- This tube keeps gear oil away from the cables that rise through the middle of a robot's turning base.
- Heights count from the ledge on which it stands. The ledge has a Ø76.2 opening.
- Held below in a Ø90 H7 bore, from 0 to 16; this joint must be oil-tight.
- Above, a 90 × 110 × 12 lip seal in the turning column lies from 197.5 to 209.5. Its lip is Ø87.8 when free and is pushed down over the tube's end.
- The column's hole round the tube is Ø96, and its deck ends at 213. A cable clamp begins at 238.
- Reducer parts with a Ø100 bore spin round it at up to 945 rpm.
- Inside: a cable bundle of Ø60 that twists by ±185°.
- The column turns at up to 180°/s. Some foundry dust gets in above the seal whenever the column is opened for service.
- Quantity: 1,200 a year.

The seal and the bore below both want Ø90, and the ledge's opening sets the inside at 76.2 mm. That leaves 8 mm round the cable bundle and 5 mm to the spinning reducer.

I turn it from C45 tube, which can be hardened locally. The seal's track should be induction-hardened to at least 55 HRC and ground, because dust under the lip would score softer steel.

Only the lowest 16 mm are made for a press fit, 0.08 mm over size. The rest is Ø90, the seal's own size.

At 220 mm long, it ends 7 mm above the deck and 18 mm below the clamp. The top tapers by 2.5 mm in radius over 9.5 mm, about 15°. It starts at Ø85, smaller than the free lip, and so spreads the lip without folding it. The taper begins 1 mm above the seal. Both ends of the bore are chamfered by 1 mm to spare the cables.

CAD program (FreeCAD, mm):

```python
"""A1 guard tube."""

import FreeCAD as App
import Part
from FreeCAD import Vector

TUBE_FIT = 0.08
BASE_WELL = (160, 148)  # cast recess in the top: across, floor
A1_TUBE = dict(d=90, bore=76.2, z0=132, z1=352, lead=(2.5, 9.5))  # the lead-in of 15 degrees spreads the lip of the seal


def tube_section(d, bore, length, foot, seat_deep, lead):
    """The press fit is on the foot alone; the far end has the lead-in."""
    r, fit, out = bore / 2, (foot + TUBE_FIT) / 2, d / 2
    return [(r, 1), (r + 1, 0), (fit - 0.8, 0), (fit, 0.8), (fit, seat_deep), (out, seat_deep), (out, length - lead[1]), (out - lead[0], length), (r + 1, length), (r, length - 1)]


sizes = (A1_TUBE["d"], A1_TUBE["bore"], A1_TUBE["z1"] - A1_TUBE["z0"], A1_TUBE["d"], BASE_WELL[1] - A1_TUBE["z0"], A1_TUBE["lead"])

points = [Vector(x, 0, z) for x, z in tube_section(*sizes)]
section = Part.Face(Part.makePolygon(points + points[:1]))
tube = section.revolve(Vector(0, 0, 0), Vector(0, 0, 1), 360)

result = tube
Part.show(result)
```
